Needed: 400 a year of a fixed axle for two idler gears, which sit side by side under a robot's wrist cover and pass on two separate drives.

- Datum: a machined pad on the cover's inside.
- The cover has an 8 mm reamed hole through the pad. A flat spot face lies 7.5 mm outward of the datum.
- Each gear has a built-in bearing whose inner ring is 8 mm in bore, 12.5 mm outside and 8 mm wide. The two rings stack inward from the pad.
- The inner rings must be clamped, while the gears turn freely.
- A reducer's flange lies 20 mm inward of the pad.
- Tooth loads: 228 N at 12 mm from the pad and 72 N at 4 mm, both sideways.
- The room is greased and closed.

The axle is held at one end only, so bending comes first. The teeth give 228 × 12 + 72 × 4 = 3,020 N mm at the pad. An 8 mm stem, less the M4 thread that reaches this far in, has 47 mm³, so the stress is about 64 MPa, and plain C45 is ample. I turn it and grind the stem to 8 h5, 7.994 to 8.000 mm. Ball bearing rings of this size have bores of 7.992 to 8.000 mm, so a press fit at 8.012 mm would stretch them by 0.012 to 0.020 mm, which can use up the balls' play and make the gears drag. The rings stand still and are clamped, so they need no press fit.

A collar at the inner end holds the stack. It is 12 mm across, just under the rings' 12.5, so it presses on them and cannot rub on the turning gears. It is 2.5 mm thick and ends 18.5 mm from the pad, 1.5 mm clear of the reducer.

The stem ends 0.5 mm below the cover's spot face and has an M4 thread, 8 mm deep. A screw and large washer outside draw collar, rings and pad into one stiff stack, and the axle comes off with the cover.

The model, in OpenSCAD:

```openscad
// Idler axle. z points outward from the wrist's centre, and the cover's pad is at z = 67.

$fn = 96;
eps = 0.01;

RING_FIT = 0.003;  // off the rings' bore, so the stem is drawn in the middle of 8 h5
DRAW = 0.5;  // from a shaft's end to the face of its hub
END_WASHER = 1;  // thickness, ISO 7093
WRIST_FAR_FACE = 42;
WRIST_COVER_TOP = 76;
IDLER_PAD = 67;
IDLER_SEAT = WRIST_COVER_TOP - 1.5;
GEAR_ROWS = [52, 60];
IDLER_RING = [8, 12.5, GEAR_ROWS[1] - GEAR_ROWS[0]];
FAR_BEARING = WRIST_FAR_FACE + 5;
STEM_D = IDLER_RING[0] - RING_FIT;

HEAD_D = 12;
CHAMFER = 0.5;
START = FAR_BEARING + 1.5;
SHOULDER = IDLER_PAD - 2 * IDLER_RING[2];
END = IDLER_SEAT - DRAW;

// M4 x 8 screw, ISO 7380
SCREW_D = 4;
SCREW_LENGTH = 8;
PITCH = 0.7;
GRIP = END_WASHER + DRAW;
THREAD_DEPTH = ceil(SCREW_LENGTH - GRIP + 2 * PITCH);


// The turned outside, with both ends chamfered.
module shaft() {
    r = HEAD_D / 2;
    stem_r = STEM_D / 2;
    rotate_extrude()
        polygon([
            [0, START],
            [r - CHAMFER, START],
            [r, START + CHAMFER],
            [r, SHOULDER],
            [stem_r, SHOULDER],
            [stem_r, END - CHAMFER],
            [stem_r - CHAMFER, END],
            [0, END]
        ]);
}

// A blind tapped hole down from z = 0; it ends in the drill's point.
module tapped(d, pitch, depth) {
    pilot = d - pitch;
    deep = depth + 2 * pitch;
    rotate_extrude()
        polygon([
            [0, eps],
            [d / 2, eps],
            [d / 2, -depth],
            [pilot / 2, -depth],
            [pilot / 2, -deep],
            [0, -deep - pilot / 2 * tan(20)]
        ]);
}

difference() {
    shaft();
    translate([0, 0, END])
        tapped(SCREW_D, PITCH, THREAD_DEPTH);
}
```
